A pet robot's drive module clicks up into a bay and is released by two fingers, one at each end. This piece is the sliding catch; 120,000 a year.

Datum: floor z = 0, y outwards from the module's middle.
- It slides along y between a rail at z 18.2 and a cover at z 20.5, with side guides 12.7 mm apart.
- The bay's end wall is at y 43.5. Its pocket is 11 mm wide and 2.2 mm deep; the floor starts at z 18.45 at y 43 and rises outwards at 15°.
- The cover's notch for the catch is 8.5 mm wide and reaches z 22.8.
- The module's end wall has its inner face at y 41.65, with a gap 8.4 mm wide for the catch's nose. It stops the wider part of the catch when the module is out.
- A coil spring, 3.6 mm outside, pushes outwards at y 30, z 19.45, with 2.6 N shut and 4.4 N after 2 mm.
- The finger reaches it through a slot 11.8 x 8.8 mm at y 36, in a belly that curves up outwards, from z 10.4 to 12.8 along the slot. Nothing may stand below the belly.
- Pushing the module in must drive the catch back.
- It carries 3 N downwards and must leave no rattle.

A small catch that slides without grease suits acetal, moulded with no side slide.

The plate is 2 mm thick and 12.2 mm wide, so it has 0.25 mm at each side. Its nose, 8 mm wide, ends at y 45.1 and overlaps the bay's wall by 1.6 mm. The 2 mm of travel clears it by 0.4.

The nose's underside slopes at 15° like the pocket's floor. The spring drives it up that slope to take up the play. But the plate meets the module's end wall after 0.45 mm, so the nose can rise only 0.45 × tan 15° = 0.12 mm. The gap under the cover takes 0.05 of this, and the 0.07 left is less than the moulded heights of bay and cover can vary: some modules would rattle. The plate must be 2.1 mm thick, which leaves 0.17 and still slides in the 2.3 mm between rail and cover. The 3 N load pushes back with only 3 × tan 15° = 0.8 N, against 2.6 N from the spring. Above, a steep ramp lets the bay's edge push the bolt back as the module goes in.

A knob reaches down into the finger slot, with a ridge for the nail that ends at z 12, at least 0.6 mm inside the belly. It is hollow from above, so the thick block does not sink. A short peg at the back keeps the spring in place.

The part in CadQuery (millimetres):

```python
"""Lock bolt."""

from math import radians, tan
import cadquery as cq

DRAFT = 0.6
LOCK_Y = 36
KNOB_W = 6.1
KNOB_L = 5.3
KNOB_Z = 13
LOCK_TRAVEL = 2
BOLT_Z, BOLT_T, BOLT_W, BOLT_BACK, BOLT_SHOULDER, NOSE_W, NOSE_Y = 18.45, 2, 12.2, 30, 41.2, 8, 45.1
RAMP_L, RAMP_H, NOSE_TOP, WEDGE_FROM, WEDGE = 2.3, 3.1, 22.5, 43, 15  # the nose's ramp, and the wedge under it, which locks itself


def rib(x0, x1, y0, y1, root, tip, corner=0, draft=DRAFT):
    """A drafted rib or block, of these sizes at its tip."""
    grow = abs(tip - root) * tan(radians(draft))
    plan = cq.Sketch().rect(abs(x1 - x0) + 2 * grow, abs(y1 - y0) + 2 * grow)
    if corner:
        plan = plan.vertices().fillet(corner + grow).reset()
    plane = cq.Plane(((x0 + x1) / 2, (y0 + y1) / 2, root), (1, 0, 0), (0, 0, tip - root))
    return cq.Workplane(plane).placeSketch(plan).extrude(abs(tip - root), taper=draft)


def side_cut(corners):
    """A side view drawn right through the part."""
    return cq.Workplane("YZ").polyline(corners).close().extrude(80, both=True)


def wedge_z(y):
    return BOLT_Z + (y - WEDGE_FROM) * tan(radians(WEDGE))


def under_wedge():
    return side_cut([(WEDGE_FROM, BOLT_Z), (WEDGE_FROM, 15), (50, 15), (50, wedge_z(50))])


top, knob_y = BOLT_Z + BOLT_T, LOCK_Y + LOCK_TRAVEL / 2
bolt = cq.Workplane("XY", origin=(0, 0, BOLT_Z))
for w, y0, y1 in ((BOLT_W, BOLT_BACK, BOLT_SHOULDER), (NOSE_W, BOLT_BACK, NOSE_Y), (1.8, BOLT_BACK - 2.2, BOLT_BACK)):  # plate, nose, spring peg
    bolt = bolt.union(cq.Workplane("XY", origin=(0, (y0 + y1) / 2, BOLT_Z)).rect(w, y1 - y0).extrude(BOLT_T))

result = (
    bolt
    .union(rib(-NOSE_W / 2 + 0.05, NOSE_W / 2 - 0.05, NOSE_Y - RAMP_L - 0.6, NOSE_Y - 0.1, top, NOSE_TOP))
    .cut(side_cut([(NOSE_Y - RAMP_L, NOSE_TOP), (NOSE_Y, NOSE_TOP - RAMP_H), (NOSE_Y, NOSE_TOP)]))  # the ramp that the bay's edge pushes back
    .cut(under_wedge())  # the spring drives the wedge up the floor of the bay's pocket to take up play
    .union(rib(-KNOB_W / 2, KNOB_W / 2, knob_y - KNOB_L / 2, knob_y + KNOB_L / 2, BOLT_Z, KNOB_Z, 1.6))
    .union(rib(-2.4, 2.4, knob_y - 2.4, knob_y - 0.8, KNOB_Z, KNOB_Z - 1, 0.7))  # ridge for the fingernail
    .cut(rib(-KNOB_W / 2 + 1.3, KNOB_W / 2 - 1.3, knob_y - KNOB_L / 2 + 1.3, knob_y + KNOB_L / 2 - 1.3, top + 1, KNOB_Z + 1.3, 0.5))
)
```
